Carries an Arduino Uno above the deck of a teaching robot. Datum: the deck's middle, x across, y rearward; mm.

- Stands on four M3 posts at (±23, −47) and (±23, 10).
- Board: 53.3 wide, 68.6 long, from y −38 rearward. M3 screws at (24.1, −24), (19.05, 28) and (−8.9, 28).
- Its fourth hole is crowded by pins. Nearby, at (−21, −28), the underside is bare.
- Solder tails reach 1.8 below the board and must touch nothing.
- Plugs are pushed in from above by hand, so the board must stand firm.
- A lead hole in the deck ends at y −53.5.
- The deck is dark ABS, 10 mm below the holder. Four screws from beneath hold the posts to it; they are reached with the deck off the robot.
- Learners should be able to see the board's underside wiring and any loose screw.
- 150 a year.

On the robot the deck hides the board's underside. To look at it, learners take the deck off the robot, undo the four screws beneath it and lift the holder off with its posts. Seeing through it rules out metal and most plastics. Clear polycarbonate also insulates and does not crack when plugs are pushed in. It is routed from 6 mm sheet. The cutter leaves the floor matt, which would blur the wiring, so the floor must be vapour-polished. After that the pads are tapped in a jig.

The floor is cut down to 3 mm, and what stays at full height under the board carries it. There are three pads, 6 mm across, under the screws, and a 5 mm rest under the bare spot, so the board rests on four points. The tails then clear the floor by 1.2 mm.

The two rear posts lie under the board, where a normal screw head would reach the tails. Their holes have recesses 6.5 mm wide and 1 mm deep. A low button head of 1.65 mm then stands only 0.65 mm above the floor. The front posts are ahead of the board and need none.

The outline is 60 × 86 mm, with short rims left along both sides.

CAD program (CadQuery, mm):

```python
"""Board holder."""

import cadquery as cq

M3_CLEAR = 3.4
POST_X = 23
POST_YS = (-47, 10)
HOLDER_WIDTH, HOLDER_FRONT, HOLDER_REAR = 60, -52, 34
HOLDER_THICK, HOLDER_FLOOR, HOLDER_R = 6, 3, 3
HOLDER_RIM, HOLDER_PAD = 2.5, 6
HOLDER_REST_AT, HOLDER_REST = (-21, 10), 5  # from the controller's USB edge: under bare board, since pins crowd its fourth hole
HOLDER_RECESS_D, HOLDER_RECESS = 6.5, 1  # sinks the rear screws clear of the controller's solder tails
HOLDER_RIMS = ((-40, -31), (-15, 4), (9, 29))  # stretches of the side rims
UNO_Y = -38
UNO_HOLES = ((24.1, 14), (19.05, 66), (-8.9, 66), (-24.1, 15.2))
FRONT_POSTS, REAR_POSTS = ([(-POST_X, y), (POST_X, y)] for y in POST_YS)
UNO_SCREWS = [(x, UNO_Y + y) for x, y in UNO_HOLES[:3]]


def holder_lands():
    """What stands up from the holder's floor: the side rims, a pad under each screw of the controller, and a rest under its free corner."""
    edge = HOLDER_WIDTH / 2
    lands = cq.Workplane("XY").pushPoints(UNO_SCREWS).circle(HOLDER_PAD / 2).extrude(HOLDER_THICK)
    for start, end in HOLDER_RIMS:
        rims = (
            cq.Workplane("XY")
            .pushPoints([(side * (edge - HOLDER_RIM / 2), (start + end) / 2) for side in (-1, 1)])
            .rect(HOLDER_RIM, end - start)
            .extrude(HOLDER_THICK)
            .edges("|Z")
            .fillet(0.8)
        )
        lands = lands.union(rims)
    rest = (
        cq.Workplane("XY")
        .center(HOLDER_REST_AT[0], UNO_Y + HOLDER_REST_AT[1])
        .circle(HOLDER_REST / 2)
        .extrude(HOLDER_THICK)
    )
    return lands.union(rest)


def holder_floor():
    return (
        cq.Workplane("XY")
        .center(0, (HOLDER_FRONT + HOLDER_REAR) / 2)
        .rect(HOLDER_WIDTH, HOLDER_REAR - HOLDER_FRONT)
        .extrude(HOLDER_FLOOR)
        .edges("|Z")
        .fillet(HOLDER_R)
    )


holder = (
    holder_floor()
    .union(holder_lands())
    .copyWorkplane(cq.Workplane("XY", origin=(0, 0, HOLDER_THICK)))
    .pushPoints(FRONT_POSTS)
    .hole(M3_CLEAR)
    .copyWorkplane(cq.Workplane("XY", origin=(0, 0, HOLDER_FLOOR)))
    .pushPoints(REAR_POSTS)
    .cboreHole(M3_CLEAR, HOLDER_RECESS_D, HOLDER_RECESS)
    .copyWorkplane(cq.Workplane("XY", origin=(0, 0, HOLDER_THICK)))
    .pushPoints(UNO_SCREWS)
    .hole(3)
)

result = holder
```
